In the tail of a drone one fitting, 30 a year, must join four things: a carbon boom tube 40 mm across, the fin's upright carbon post 12 mm across, the fin's rear web of 1 mm plywood, and the thin boom shell round them all. Measured back from the tube's end and up from its axis, the post stands at 9 mm with its foot at -18, and the web's front face is at 111 mm with a tongue 14 mm wide; the shell's inside radius falls from about 30.5 mm at -21 mm to 27.5 mm at 111 mm, while its axis rises from 0.2 mm to 3.3 mm above the tube's, and leads leave the tube 13 mm to starboard of its axis. A side force of 66 N on the fin, 294 mm above the middle of the post's seat, twists the tube with 19 N m; weight this far aft is costly.

Two tubes cross here inside a tapering shell, so the fitting is printed in PA12 as one piece, 132 mm long.

The post's sleeve is 15 mm across and holds it over 44 mm. The 19 N m then become a couple of about 670 N on the nylon, some 5 MPa. The tube's sleeve holds 21 mm of its length. Its bond area of 2,640 mm² at a 20 mm radius takes the twist at under 0.4 MPa. The tube ends 3 mm short of the post, so neither is cut.

At each end a wall 1.6 mm thick with a short rim fits the shell and keeps it round. The rear wall gives the fin's web a flat face to bond to. Between the walls run an upright web and a level floor, each 1.2 mm thick, which form a cross. Round holes lighten both behind the post.

A 10 mm hole beside the post lets the leads out of the tube.

The model, in build123d:

```python
"""Fin socket. Ties the boom's tube, the fin's post and the fin's web to the boom's shells.
X runs to port, Y aft, Z up; the end of the boom's tube, on its axis, is at (0, 1841, 200)."""

import math
from bisect import bisect
from collections import namedtuple
from build123d import *

BOOM_WALL = 0.25
RIB_T = 1
GLUE = 0.1  # bond line
PLAY = 0.2  # on the diameter, of the post and the tube in their sleeves
WING_Z = 233
FIN_THICKNESS = 0.1
FIN_FOOT, FIN_TOP, FIN_ROOT, FIN_TIP = 214, 880, (1595, 2098), (1885, 2080)
POST_D, POST_Y, POST_Z = 12, 1850, (182, 625)  # carbon fin post
TAIL_HINGE_Y = 1975
COVE = 22
NOSE = -797
TAIL_END = 2312
FUSELAGE = [(NOSE, 0, 80), (-740, 41, 84), (-670, 61, 90), (-550, 82, 101), (-350, 102, 114), (-100, 110, 121), (150, 108, 123), (400, 101, 130),
            (650, 84, 147), (900, 62, 169), (1200, 45, 186), (1550, 36, 195), (1900, 29, 202), (2150, 22, 209), (2260, 15, 212), (TAIL_END, 0, 213)]  # station, radius, centre height
BOOM_TUBE_D = 40
BOOM_TUBE_Z = 200


def spline(xs, ys):
    """The natural cubic curve through the points, as a function."""
    h = [b - a for a, b in zip(xs, xs[1:])]
    m = [0.0] * len(xs)
    for _ in range(60):
        for k in range(1, len(xs) - 1):
            bend = 6 * ((ys[k + 1] - ys[k]) / h[k] - (ys[k] - ys[k - 1]) / h[k - 1])
            m[k] = (bend - h[k - 1] * m[k - 1] - h[k] * m[k + 1]) / (2 * (h[k - 1] + h[k]))

    def value(x):
        k = min(max(bisect(xs, x) - 1, 0), len(h) - 1)
        t = (x - xs[k]) / h[k]
        return (1 - t) * ys[k] + t * ys[k + 1] - h[k] ** 2 / 6 * t * (1 - t) * ((2 - t) * m[k] + (1 + t) * m[k + 1])
    return value


def steps(a, b, count):
    return [a + (b - a) * k / count for k in range(count + 1)]


def blend(a, b, t):
    return tuple(p + (q - p) * t for p, q in zip(a, b))


def fin_edges(x):
    return blend(FIN_ROOT, FIN_TIP, (x - FIN_FOOT) / (FIN_TOP - FIN_FOOT))


Surface = namedtuple("Surface", "edges thickness camber hinge")
FIN = Surface(fin_edges, FIN_THICKNESS, 0, TAIL_HINGE_Y)
_square = spline([row[0] for row in FUSELAGE], [row[1] ** 2 for row in FUSELAGE])
centre = spline([row[0] for row in FUSELAGE], [row[2] for row in FUSELAGE])


def radius(y, inset=0):
    outer = lambda at: math.sqrt(max(_square(at), 0))
    return outer(y) - inset * math.hypot(1, outer(y + 0.5) - outer(y - 0.5))


def hoop(y, inset):
    return Wire.make_circle(radius(y, inset), Plane((0, y, centre(y)), (1, 0, 0), (0, 1, 0)))


def fuselage_plug(y0, y1, inset):
    return Solid.make_loft([hoop(y, inset) for y in steps(y0, y1, 2)])


def web_y(surface):
    """The middle of the rear web."""
    return surface.hinge - COVE - RIB_T / 2


class Block(BasePartObject):
    """A box between two values on each axis."""
    def __init__(self, x, y, z, mode=Mode.ADD):
        size = [abs(b - a) for a, b in (x, y, z)]
        super().__init__(Solid.make_box(*size, Plane((min(x), min(y), min(z)))), align=None, mode=mode)


class Rod(BasePartObject):
    """A round bar from one point to another."""
    def __init__(self, d, start, end, mode=Mode.ADD):
        along = Vector(end) - Vector(start)
        super().__init__(Solid.make_cylinder(d / 2, along.length, Plane(start, z_dir=along)), align=None, mode=mode)


CUT, KEEP = Mode.SUBTRACT, Mode.INTERSECT
FAR = 200


def about(middle, size):
    return middle - size / 2, middle + size / 2


def wide(size):
    return about(0, size)


SOCKET_Y, BOOM_TUBE_END = (POST_Y - 30, web_y(FIN) - RIB_T / 2), POST_Y - 9
SOCKET_HOLE, SOCKET_FLOOR_Z = (-13, BOOM_TUBE_Z, 10), BOOM_TUBE_Z - 7

y0, y1 = SOCKET_Y
with BuildPart() as cross:
    Block(wide(FAR), (y0 + 1, y1 - 1), about(SOCKET_FLOOR_Z, 1.2))
    Block(wide(1.2), (y0 + 1, y1 - 1), (0, POST_Z[0] + 46))
    for y in (POST_Y + 42, POST_Y + 75):
        Rod(24, (-2, y, POST_Z[0] + 28), (2, y, POST_Z[0] + 28), mode=CUT)
        for x in wide(28):
            Rod(16, (x, y, SOCKET_FLOOR_Z - 2), (x, y, SOCKET_FLOOR_Z + 2), mode=CUT)
    add(fuselage_plug(y0, y1, BOOM_WALL + 2 * GLUE), mode=KEEP)
with BuildPart() as socket:
    for face, way in ((y0, 1), (y1, -1)):
        add(fuselage_plug(face, face + 6 * way, BOOM_WALL + GLUE))
        add(fuselage_plug(face + 1.6 * way, face + 7 * way, BOOM_WALL + GLUE + 1.4), mode=CUT)
    add(cross.part)
    Rod(POST_D + 3, (0, POST_Y, POST_Z[0] - 2), (0, POST_Y, POST_Z[0] + 44))
    Rod(BOOM_TUBE_D + 2.4, (0, y0, BOOM_TUBE_Z), (0, POST_Y - 5, BOOM_TUBE_Z))
    Rod(POST_D + PLAY, (0, POST_Y, POST_Z[0]), (0, POST_Y, WING_Z), mode=CUT)
    Rod(BOOM_TUBE_D + PLAY, (0, y0 - 9, BOOM_TUBE_Z), (0, BOOM_TUBE_END, BOOM_TUBE_Z), mode=CUT)
    x, z, d = SOCKET_HOLE  # the tail's leads leave the tube here
    Rod(d, (x, y0, z), (x, POST_Y - 4, z), mode=CUT)

result = socket.part
```
